The connector box at the back of a robot's base is wired from above, through an opening that has to be closed afterwards. Fitters open it when they change a cable or the circuit board inside.

Datum: centre of the opening, x across the box, y toward the connector panel.

- Opening: 246 × 128 mm, in a flat machined face 292 mm wide.
- Threads in that face: M5, 11 mm deep, at x = ±136 and y = −50, 0 and 50.
- The connector panel stands up at y = 78; the machined face ends at y = −80.
- Keep out wood dust; indoors.
- Someone may lean on it: 500 N in the middle.
- 400 a year.

The lid has to cover, keep out dust, stay flat and bear a hand. A plain sheet does for all but the dust, which takes a foam strip under it. I cut it by laser from 3 mm S235, which needs no tool at 400 a year, then tumble and paint it.

Taken as a strip 128 mm wide over the 138 mm between the middles of the foam at front and back, 500 N gives 17,250 Nmm on 192 mm³, or 90 MPa. That is well inside what mild steel bears.

The outline is 290 × 154 mm. It overlaps the opening by 22 mm at the sides, where the screws sit, and by 13 mm at front and back. It ends 1 mm short of the connector panel, so either piece comes off without the other. The corners are rounded to 8 mm. Six 5.5 mm holes take the M5 screws, three on each side.

A bare sheet doesn't keep out wood dust. Nothing presses it down along the front and back, 272 mm from screw to screw, and a bow of 0.3 mm, which is common in laser-cut sheet, leaves a gap of that height for much finer dust. So a strip of soft closed-cell foam, 8 mm wide and 3 mm thick, is stuck to the painted underside all round, 1 mm outside the opening's edge and inside the screws. These are tightened until the foam beside them is about 2 mm thick; much tighter, they pull the lid down outside the strip and lift its middle.

The foam must push back with no more than 0.03 N/mm² when it is squeezed by a third. That is 0.5 N on each millimetre of the lid's length, front and back together, and over 272 mm it lifts the middle by 0.5 mm at most. With the bow, 0.8 mm of the 1 mm squeeze is lost there, and the last 0.2 mm keeps the foam on the face.

The model, in build123d:

```python
"""Box lid."""

from collections import namedtuple
from build123d import *

Holes = namedtuple("Holes", "name plane spots d depth kind head sink fine", defaults=("clear", 0, 0, False))
PITCH = {3: 0.5, 4: 0.7, 5: 0.8, 6: 1, 8: 1.25, 10: 1.5, 12: 1.75, 16: 2, 20: 2.5, 24: 3}
PLUG_PITCH = {10: 1, 12: 1.5, 16: 1.5, 24: 1.5, 30: 1.5}
CLEAR = {3: 3.4, 4: 4.5, 5: 5.5, 6: 6.6, 8: 9, 10: 11, 12: 13.5, 16: 17.5, 20: 22, 24: 25}
LEAD = 0.8  # lead-in chamfer of seats and spigots
CORNER = 10.5  # of milled pockets
POINT, HSS_POINT = 0.182, 0.3  # the cones of 140 and 118 degree drills, in diameters
X, Y, Z = Vector(1, 0, 0), Vector(0, 1, 0), Vector(0, 0, 1)


def facing(way, x=0, y=0, z=0):
    """The plane through a point that looks along a main axis."""
    return Plane((x, y, z), x_dir=Y if abs(way.X) else X, z_dir=way)


def grid(xs, ys):
    return tuple((x, y) for x in xs for y in ys)


def both(size):
    return -size / 2, size / 2


def oblong(x0, x1, y0, y1, edge=0):
    return [(x0, y0, edge), (x1, y0, edge), (x1, y1, edge), (x0, y1, edge)]


def outline(corners, plane=Plane.XY):
    with BuildSketch(plane) as sketch:
        Polygon(*[corner[:2] for corner in corners], align=None)
        for x, y, edge in [corner for corner in corners if corner[2:] and corner[2]]:
            vertex = sketch.vertices().sort_by_distance((x, y, 0))[0]
            if edge > 0:
                fillet(vertex, edge)
            else:
                chamfer(vertex, -edge)
    return sketch.sketch


def turn(profile, plane=Plane.XY, mode=Mode.ADD):
    """Revolves an outline of (radius, height) about the plane's normal."""
    revolve(outline(profile, Plane(plane.origin, plane.x_dir, -plane.y_dir)), Axis(plane.origin, plane.z_dir), mode=mode)


def slab(corners, plane, thickness, mode=Mode.ADD):
    extrude(outline(corners, plane), thickness, dir=plane.z_dir, mode=mode)


def pitch_of(holes):
    return (PLUG_PITCH if holes.fine else PITCH).get(holes.d, 0)


def hole_profile(holes):
    r, depth = holes.d / 2, holes.depth
    mouth = [(0, 1), (holes.head / 2, 1), (holes.head / 2, -holes.sink), (r, -holes.sink)] if holes.head else [(0, 1), (r, 1)]
    if holes.kind == "tap":
        core, drilled = holes.d - pitch_of(holes), depth + 2 * pitch_of(holes)
        return mouth + [(r, -depth), (core / 2, -depth), (core / 2, -drilled), (0, -drilled - POINT * core)]
    return mouth + [(r, -depth), (0, -depth - HSS_POINT * holes.d)] if holes.kind == "ream" else mouth + [(r, -depth - 1), (0, -depth - 1)]


def hole_solid(holes):
    with BuildPart() as hole:
        turn(hole_profile(holes))
    return hole.part


def machine(*features):
    """Cuts seats and holes from the part that is being built."""
    for feature in features:
        if isinstance(feature, Holes):
            hole = hole_solid(feature)
            with Locations(*[feature.plane.location * Pos(*spot) for spot in feature.spots]):
                add(hole, mode=Mode.SUBTRACT)
        elif isinstance(feature.size, tuple):
            slab(oblong(*both(feature.size[0]), *both(feature.size[1]), CORNER), feature.plane, feature.height, Mode.SUBTRACT)
        else:
            r, mouth, top = feature.size / 2, feature.mouth, feature.height
            wall = [(r, mouth - LEAD), (r + LEAD + 0.2, mouth + 0.2), (0, mouth + 0.2)] if mouth else [(r, top), (0, top)]
            turn([(0, 0), (r, 0), *wall], feature.plane, Mode.SUBTRACT)


BOX_LID = (290, 154, 3)  # a foam strip, 8 x 3, is stuck under it round the opening, inside the screws
BOX_LID_SPOTS = grid(both(272), (-50, 0, 50))
BOX_LID_HOLES = Holes("screws", facing(Z, z=BOX_LID[2]), BOX_LID_SPOTS, CLEAR[5], BOX_LID[2])
corners = oblong(*both(BOX_LID[0]), *both(BOX_LID[1]), 8)
holes = BOX_LID_HOLES

with BuildPart() as lid:
    slab(corners, Plane.XY, holes.depth)
    machine(holes)

result = lid.part
```
